A wire-mesh guard keeps hands out of a forklift's mast. This part holds the guard's lower edge to the truck's front bulkhead, a 20 mm steel plate. Heights are from the bulkhead's top edge, widths from the centreline.

- The mesh stands above the bulkhead, its front wires level with the bulkhead's front face. This part lies ahead of that plane.
- A 652 mm clamping strip behind the mesh is drawn forward by six M6 screws, 20 mm up, at 40, 120 and 280 mm on either side. They reach 13.5 mm past the plane.
- Screw tips must not stand out toward the moving mast.
- Cables run along the bulkhead's front from 15 mm below the edge downward.
- Someone leaning on the guard puts 250 N on this part.

The screws set the section. They reach 13.5 mm forward, so a 15 mm thick bar gives them full thread and still covers their tips. Six M6 holes tapped through the bar do away with nuts, which nobody could hold behind the mast.

A 40 mm high flat bar covers the rest. It laps 7 mm down over the bulkhead's face, where it is welded, and stays 8 mm above the cables. Above the edge it rises 33 mm, which leaves 13 mm of steel over the screw line. Bending is negligible: 250 N at 20 mm above the edge is 5 Nm, spread along the whole bar.

I make it 652 mm long to match the clamping strip, so the mesh is backed wherever it is clamped. S235 flat bar in a stock size needs only sawing, drilling and tapping, and it is painted with the chassis.

The part in FreeCAD (millimetres):

```python
"""Guard rail. X runs forward from the bulkhead's front face, Y up from the screw line, which is 20 above the bulkhead's top edge, and Z to the truck's right from the centreline."""

import FreeCAD as App
import Part
from FreeCAD import Vector

MESH_PITCH = (80, 20)
MESH_UPRIGHTS = 9
CLIP_Y = (40, 120, 280)
SIDES = (-1, 1)

MESH_Y = [MESH_PITCH[0] * (k - MESH_UPRIGHTS // 2) for k in range(MESH_UPRIGHTS)]
CLIP_SPOTS = [(s * y, 0) for y in CLIP_Y for s in SIDES]
CLIP_HALF = MESH_Y[-1] + 6


def make_guard_rail():
    bar = Part.makeBox(15, 40, 2 * CLIP_HALF, Vector(0, -27, -CLIP_HALF))
    holes = [Part.makeCylinder(6 / 2, 17, Vector(-1, y, z), Vector(1, 0, 0)) for z, y in CLIP_SPOTS]
    return bar.cut(holes)


result = make_guard_rail()
Part.show(result)
```
